A subsea linear actuator has its motor beside its screw, on parallel axes 60 mm apart. This part joins their two barrels to a gear cover; 24 a year. The barrels measure 53 mm (screw) and 60 mm (motor), carry an O-ring about 20 mm from the end, and take four M4 screws on a 40 mm circle. The motor barrel's end has a 3.4 mm oil hole 24.5 mm from its axis, midway between two of the screws. The cover is 78 × 138 mm, with a gear room of two joined 67 mm circles and M6 clearance holes 31 mm to each side and 31 mm beyond each axis. Gear hubs of up to 22 mm pass through. The screw's 30 mm bearings stand 0.6 mm out of their barrel and must be clamped. Thrust is 8.8 kN both ways; there is oil inside and sea outside.

A 32 mm thick block of 6061-T6, milled from both sides, holds both barrels. Their seats are bored in one set-up, which fixes the gears' centre distance. They are 24 mm deep, so each O-ring seals 4 mm inside the mouth, and 3.5 mm of wall is left between them.

An 8 mm floor closes the seats, with 25 mm holes for the gear hubs. The screw's bearings press on the ring of floor round its hole, so the barrel's four screws clamp them. The M4 heads are sunk 4.2 mm, below the joint face.

On a pull, the four M4 screws carry 2.2 kN each. The cover's M6 threads are 17 mm deep in the corners. The thrust is off centre, so the two by the screw take most of it, about 3.3 kN each.

A groove 1.15 mm deep follows the gear room for a 1.5 mm O-ring. A 3.4 mm hole beyond the motor's axis lets oil through.

CAD program (CadQuery, mm):

```python
"""Gear case. z runs along the screw's axis from the actuator's tail pin; the cover's joint face lies on z = 48, and the barrels enter from above."""

import math
import cadquery as cq

PITCH = {6: 1}
CLEAR = {4: 4.5}
COUNTERBORE = {4: 8}
EDGE = 0.5  # lead-in chamfers
GLAND_DEPTH = 1.15
GLAND_WIDTH = 2
MOTOR_CIRCLE = 40
BARREL = 53
CAN = 60
APART = 60
WIDE = 78
CORNER = 31
SEAM = 48
FLOOR = 56
CASE = 80
ROOM = 67


def ring(diameter, count, start=0, centre=(0, 0)):
    turns = [math.radians(start + 360 * k / count) for k in range(count)]
    return [(centre[0] + diameter / 2 * math.cos(a), centre[1] + diameter / 2 * math.sin(a)) for a in turns]


FOLDED_AXES = [(0, 0), (0, APART)]
FOLDED_SCREWS = [(a * CORNER, APART / 2 + b * (APART / 2 + CORNER)) for a in (-1, 1) for b in (-1, 1)]
FOLDED_GROOVE = ROOM / 2 + 2.7
FOLDED_OIL = (0, APART + 24.5)

case = (
    cq.Workplane("XY", origin=(0, 0, SEAM))
    .moveTo(0, APART / 2)
    .rect(WIDE, APART + WIDE)
    .extrude(CASE - SEAM)
    .edges("|Z")
    .fillet(5)
    .faces(">Z")
    .edges()
    .chamfer(2)
)

# Bores that fit, with their lead-ins
for (x, y), diameter in zip(FOLDED_AXES, (BARREL, CAN)):
    case = case.cut(cq.Workplane("XY", origin=(x, y, FLOOR)).circle(diameter / 2).extrude(CASE - FLOOR))
case = case.faces(">Z").edges("%CIRCLE").filter(lambda e: e.radius() > 20).chamfer(EDGE)
case = case.pushPoints(FOLDED_AXES).circle(25 / 2).cutBlind(FLOOR - SEAM)

# Counterbored motor screws
motor_screws = [point for axis in FOLDED_AXES for point in ring(MOTOR_CIRCLE, 4, 45, axis)]
case = case.pushPoints(motor_screws).circle(COUNTERBORE[4] / 2).cutBlind(4.2)
case = case.pushPoints(motor_screws).circle(CLEAR[4] / 2).cutBlind(FLOOR - SEAM)

# Threads, and their core holes three pitches deeper
case = case.pushPoints(FOLDED_SCREWS).circle(6 / 2).cutBlind(17)
case = case.pushPoints(FOLDED_SCREWS).circle((6 - PITCH[6]) / 2).cutBlind(17 + 3 * PITCH[6])

# Oil passage
case = case.pushPoints([FOLDED_OIL]).circle(3.4 / 2).cutBlind(FLOOR - SEAM)

# Seal groove in the joint face
outer = 2 * FOLDED_GROOVE + GLAND_WIDTH + 0.1
inner = 2 * FOLDED_GROOVE - GLAND_WIDTH - 0.1
groove = (
    cq.Workplane("XY", origin=(0, APART / 2, SEAM))
    .slot2D(APART + outer, outer, 90)
    .slot2D(APART + inner, inner, 90)
    .extrude(GLAND_DEPTH)
)

result = case.cut(groove)
```
